- First segment of a robot's finger or thumb. Datum: the knuckle shaft's axis; x along the finger, y the way it curls, z along the shaft.
- Knuckle: a gear motor's head, 9 mm in radius, fills z −9 to 2. Its 8 mm shaft stands on to z 9, with a 3 mm cross hole at z 5.6.
- Next segment: pivots at x 48 and folds toward +y. Its round end, 9 in radius, also fills z −9 to 2. The pivot is a screw with a 4 mm shoulder, 4.7 long from z 2, and a head 6.5 across and 2 high.
- A flat link turns on an M2 screw at x 43.6, y 4.4, and sweeps across the face at z 9.
- A rubber pad, 22 × 16, bonds to the +y side.
- Fingers stand 27 mm apart.
- Load: 31 N at x 24; motor peak 2 N m.
- 100 a year.

Both neighbours fill the same side, so this segment laps over them at both ends with tongues from z 2.2 to 9. The middle keeps the full 18 × 18 mm section, 29 mm long, which backs the pad.

It is milled from 7075-T6 in three set-ups: both faces, and the cross hole from the side.

The knuckle's hub is 6.8 mm thick. A 3 mm pin through hub and shaft takes the peak torque: 2 N m over 8 mm is 250 N at each side. A friction fit alone could creep.

At the far end the eye is 4.4 mm thick under a 4.7 mm shoulder, so the joint stays free when its screw is tight. The head sinks 0.3 mm below the face, and the link passes over it. The clearance round the next segment is 0.6 mm.

One clearance cut runs out to a thin edge. It carries no load, and tumbling blunts it.

The model, in OpenSCAD:

```openscad
// Proximal phalanx.

$fn = 96;

eps = 0.01;

PRESS = 0.02;  // on diameter: interference of the cross pin; added as play to the holes for shaft and pivot

PHALANX = [48, 35, 35];
FINGER_R = 9;
LAP = 2;
LAP_GAP = 0.2;
CRANK = 4.4;  // each bar's pins lie this far back and aside of their joints
BAR_T = 1.5;
GEARMOTOR_SHAFT = 8;
CROSS_PIN = [3, 16];
CROSS_PIN_Z = (LAP + LAP_GAP + FINGER_R) / 2;
PIVOT_PIN = [4, 4.7, 3, 5, 6.5, 2];  // shoulder screw: shoulder, its length, thread, its length, head, its height
BAR_PIN = [3, BAR_T + 0.2, 2, 3.5, 5, 1.2];

// Room for the next phalanx's round end at x, and for its swing toward +y
module lap_room(x) {
    r = FINGER_R + 0.6;
    translate([x, 0]) {
        circle(r);
        translate([-r, 0]) square([4 * r, 2 * r]);
        translate([0, -2 * r]) square([3 * r, 3 * r]);
    }
}

module cut_hub_on_shaft() {
    cylinder(d = GEARMOTOR_SHAFT + PRESS, h = 2 * FINGER_R + 2 * eps, center = true);
    translate([0, 0, CROSS_PIN_Z])
        rotate([90, 0, 0])
            cylinder(d = CROSS_PIN[0] - PRESS, h = 2 * FINGER_R + 2 * eps, center = true);
}

module cut_pivot_eye(x) {
    d = PIVOT_PIN[0];
    length = PIVOT_PIN[1];
    head = PIVOT_PIN[4];
    translate([x, 0, 0]) {
        cylinder(d = d + PRESS, h = FINGER_R + eps);
        translate([0, 0, LAP + length - 0.1])
            cylinder(d = head + 0.5, h = FINGER_R - LAP - length + 0.1 + eps);
    }
}

module bar_pin_hole(x, y) {
    translate([x, y, LAP + LAP_GAP - eps])
        cylinder(d = BAR_PIN[2], h = FINGER_R - LAP - LAP_GAP + 2 * eps);
}

// Both its ends lap on +z.
module proximal_phalanx() {
    r = FINGER_R;
    length = PHALANX[0];
    lap_h = r + LAP + LAP_GAP;
    difference() {
        translate([0, 0, -r])
            linear_extrude(2 * r)
                hull()
                    for (x = [0, length])
                        translate([x, 0]) circle(r);

        translate([-r - eps, -r - eps, -r - eps])
            cube([2 * r + 0.6 + eps, 2 * r + 2 * eps, lap_h + eps]);
        cut_hub_on_shaft();

        translate([0, 0, -r - eps])
            linear_extrude(lap_h + eps)
                lap_room(length);
        cut_pivot_eye(length);
        bar_pin_hole(length - CRANK, CRANK);
    }
}

proximal_phalanx();
```
